This part carries an ultrasonic module on a hobby servo, which swings it 90 degrees each way on a small robot car. Datum: pan axis and top of the servo's horn, y rearward, mm.

Horn: hub 7.2 across, flush with two arms along x, 1.5 thick, 5.6 wide at the axis and 4 at x = ±14. The output below is tapped M2 from z = -1.2, 4 deep.

Module: board 45 x 20 x 1.6. On its front are two cans, 16 across and 26 apart on the middle line; a crystal 10.2 x 3.8, 7.2 below that line; and solder joints 9.4 wide, 8.5 above it. Upright plug pins end 5.7 behind the board's front face.

The cans look forward, at least 15 above the horn. A blocked servo gives 0.127 N m. Pupils fit and remove the module without tools, and reach the horn's screw with a 3 mm driver. Indoors; 2,000 a year.

Springy latches and small lugs in one piece suit moulded ABS.

A 2 mm plate, 45 x 25.5, takes the cans in 16.4 mm eyes, 19 mm above the horn. Ribs above and below each can bite 0.05 mm; the sides stay free, so the cans' spacing may vary. Openings clear the crystal and solder. Two latches, 0.9 mm thick, catch the board's lower edge. They bend 0.5 mm over 8.3 mm, about 1 % strain (1.5 x 0.9 x 0.5 / 8.3²), and their 45 degree faces let a pull free the module.

The plate's front stands 9.5 mm ahead of the axis. The pins then end 1.8 mm ahead of it, so the driver passes once the plugs are off.

The foot rests on the horn by a trough and two saddles. An M2 x 6 screw through the trough's 1.4 mm floor gets 3.4 mm of thread. Lugs 18 mm apart straddle the arms and take 7 N each when blocked, about 30 MPa at most.

The part in CadQuery (millimetres):

```python
"""Sensor holder. The origin is on the pan axis, under the foot: 3 mm above the horn's top."""

import math
import cadquery as cq

PCB = 1.6
CRUSH_R = 0.25
HOLDER_W, HOLDER_H, HOLDER_T, HOLDER_FRONT, FOOT_L, FOOT_T, HOLDER_DRAFT = 45, 25.5, 2, -9.5, 13.5, 2.5, 1
FOOT_BACK, HOLDER_CORNER_R = HOLDER_FRONT + FOOT_L, 1.5
RISE, TROUGH_W = 3, 7.6  # the foot stands on the horn by a trough and two saddles
SEAT_T, SEAT_W, SCREW_HOLE_D = 1.4, 4.6, 2.4  # for the horn screw
LUG_PITCH, LUG_GAP, LUG_L, LUG_T, LUG_H = 18, 4.8, 1.5, 1.3, 1.4
LATCH_W, LATCH_T, LATCH_BARB, LATCH_PLAY = 3, 0.9, 0.5, 0.3
EYE_D = 16
EYE_PITCH = 26
EYE_Z = 16
EYE_PLAY = 0.4
EYE_CRUSH, EYE_RIB_L = 0.1, 1  # the ribs' interference across a can, and their length: about 15 N in and out
CRYSTAL_L, CRYSTAL_W, CRYSTAL_Z = 10.2, 3.8, 8.8
PIN_NOTCH_W, PIN_NOTCH_H = 11.5, 2.5
SONAR_H = 20
SONAR_FACE = HOLDER_FRONT + HOLDER_T
SONAR_FOOT = EYE_Z - SONAR_H / 2
LATCH_TIP, LATCH_ROOT, LATCH_TOP = SONAR_FACE + PCB + 0.1 - LATCH_PLAY, FOOT_BACK - 1, SONAR_FOOT - LATCH_PLAY
BARB_H = LATCH_PLAY + LATCH_BARB
BARB_WINDOW_H = BARB_H + 0.2

EYES_X = (-EYE_PITCH / 2, EYE_PITCH / 2)
flare = FOOT_L * math.tan(math.radians(HOLDER_DRAFT))


def screw_channel():
    """The room for the horn screw's head, open to the rear."""
    r = SEAT_W / 2
    return (
        cq.Workplane("XY", origin=(0, 0, SEAT_T - RISE))
        .circle(r)
        .extrude(RISE + FOOT_T)
        .polyline([(-r + flare, 0), (r - flare, 0), (r, FOOT_L), (-r, FOOT_L)])
        .close()
        .extrude(RISE + FOOT_T)
    )


def foot_section(width):
    return cq.Sketch().rect(width, SONAR_FOOT - 1).vertices("<Y").fillet(HOLDER_CORNER_R)


lean = (FOOT_L - HOLDER_T) * math.tan(math.radians(HOLDER_DRAFT))
tip, root, top = LATCH_TIP, LATCH_ROOT, LATCH_TOP

# springs up behind the rangefinder's lower edge; its face slopes 45 degrees, so a pull frees it
latch_draft = (
    cq.Workplane("XY")
    .polyline([
        (-LATCH_W / 2, SONAR_FACE), (LATCH_W / 2, SONAR_FACE),
        (LATCH_W / 2 - flare, SONAR_FACE + FOOT_L), (-LATCH_W / 2 + flare, SONAR_FACE + FOOT_L),
    ])
    .close()
    .extrude(HOLDER_H)
)
latch = (
    cq.Workplane("YZ")
    .polyline([
        (root, 0), (FOOT_BACK, 0), (FOOT_BACK, top), (tip + BARB_H + 2.4, top), (tip + BARB_H + 0.5, top + BARB_H),
        (tip + BARB_H, top + BARB_H), (tip, top), (tip, top - LATCH_T), (root, top - LATCH_T),
    ])
    .close()
    .extrude(LATCH_W / 2, both=True)
    .edges("|X")
    .filter(lambda e: e.Center().y > root - 0.1 and e.Center().z > FOOT_T)
    .fillet(0.5)
    .intersect(latch_draft)
)

foot_outline = (
    cq.Workplane("XY", origin=(0, FOOT_BACK - FOOT_L, 0))
    .box(HOLDER_W + 2 * lean, 2 * FOOT_L, 2 * SONAR_FOOT)
    .edges("|Z")
    .fillet(3.5)
)
foot = (
    cq.Workplane("XZ", origin=(0, SONAR_FACE, (SONAR_FOOT - 1) / 2))
    .placeSketch(
        foot_section(HOLDER_W),
        foot_section(HOLDER_W - 2 * lean).moved(cq.Location((0, 0, SONAR_FACE - FOOT_BACK))),
    )
    .loft(ruled=True)
    .intersect(foot_outline)
)

plate = (
    cq.Sketch()
    .push([(0, HOLDER_H / 2)])
    .rect(HOLDER_W, HOLDER_H)
    .push([(0, HOLDER_H)])
    .rect(PIN_NOTCH_W, 2 * PIN_NOTCH_H, mode="s")  # clears the header's solder joints
    .reset()
    .vertices("not <Y")
    .fillet(0.8)
    .reset()
    .vertices("<Y")
    .fillet(HOLDER_CORNER_R)
)
crystal = (
    cq.Workplane("XZ", origin=(0, SONAR_FACE, CRYSTAL_Z))
    .rect(CRYSTAL_L + 1, CRYSTAL_W + 0.8)
    .extrude(HOLDER_T)
    .edges("|Y")
    .fillet(1.2)
)
holder = (
    cq.Workplane("XZ", origin=(0, SONAR_FACE, 0))
    .placeSketch(plate)
    .extrude(HOLDER_T)
    .pushPoints([(x, EYE_Z) for x in EYES_X])
    .circle((EYE_D + EYE_PLAY) / 2)  # for the HC-SR04's cans
    .cutBlind(HOLDER_T)
    .pushPoints([(x, top + BARB_H / 2) for x in EYES_X])
    .rect(LATCH_W, BARB_WINDOW_H)  # under each can, a window for the steel that forms a barb
    .cutBlind(HOLDER_T)
    .faces(">Y")
    .edges(cq.selectors.RadiusNthSelector(-1))
    .chamfer(0.3)
    .cut(crystal)
)

# crush ribs above and below each can only, so that the cans' pitch may stray
rib = (
    cq.Workplane("XZ")
    .polyline([(0, -0.5), (CRUSH_R / 2, -0.5), (CRUSH_R, 0), (CRUSH_R, EYE_RIB_L), (0, EYE_RIB_L)])
    .close()
    .revolve(360, (0, 0), (0, 1))
    .val()
)
ribs = (
    cq.Workplane("XZ", origin=(0, HOLDER_FRONT + EYE_RIB_L, EYE_Z))
    .rarray(EYE_PITCH, EYE_D - EYE_CRUSH + 2 * CRUSH_R, 2, 2)
    .eachpoint(lambda loc: rib.moved(loc), True)
)
holder = holder.union(ribs).union(foot)

# the foot's top, with draft and a round root
above = (
    cq.Workplane("YZ")
    .polyline([(SONAR_FACE, FOOT_T + lean), (FOOT_BACK, FOOT_T), (FOOT_BACK, SONAR_FOOT), (SONAR_FACE, SONAR_FOOT)])
    .close()
    .extrude(HOLDER_W, both=True)
    .faces("<Y")
    .edges("<Z")
    .fillet(0.5)
)
holder = holder.cut(above)

# one screw clamps the trough's floor and the horn to the servo's output; a driver passes behind the rangefinder's unplugged pins
trough = (
    cq.Workplane("XY")
    .moveTo(-TROUGH_W / 2, 0)
    .threePointArc((0, -TROUGH_W / 2), (TROUGH_W / 2, 0))
    .lineTo(TROUGH_W / 2, FOOT_BACK)
    .lineTo(-TROUGH_W / 2, FOOT_BACK)
    .close()
    .extrude(-RISE, taper=HOLDER_DRAFT)
)
screw_hole = cq.Workplane("XY", origin=(0, 0, -RISE)).circle(SCREW_HOLE_D / 2).extrude(SEAT_T)
holder = holder.union(trough).cut(screw_channel()).cut(screw_hole)

# two saddles bear on the horn's arms, and their lugs carry its torque
lug_section = (
    cq.Sketch()
    .rarray(LUG_PITCH, 1, 2, 1)
    .rect(LUG_L, LUG_GAP + 2 * LUG_T)
    .reset()
    .vertices()
    .fillet(0.3)
)
lugs = cq.Workplane("XY").placeSketch(lug_section).extrude(-RISE - LUG_H, taper=HOLDER_DRAFT)
lug_gap = cq.Workplane("XY", origin=(0, 0, -RISE - LUG_H / 2)).box(HOLDER_W, LUG_GAP, LUG_H)
holder = holder.union(lugs).cut(lug_gap)

# a latch under each eye, over a window for its core
windows = (
    cq.Workplane("XY")
    .pushPoints([(x, (SONAR_FACE + root) / 2) for x in EYES_X])
    .rect(LATCH_W, root - SONAR_FACE)
    .extrude(SONAR_FOOT)
)
holder = holder.cut(windows)
for x in EYES_X:
    holder = holder.union(latch.translate((x, 0, 0)))

result = holder
```
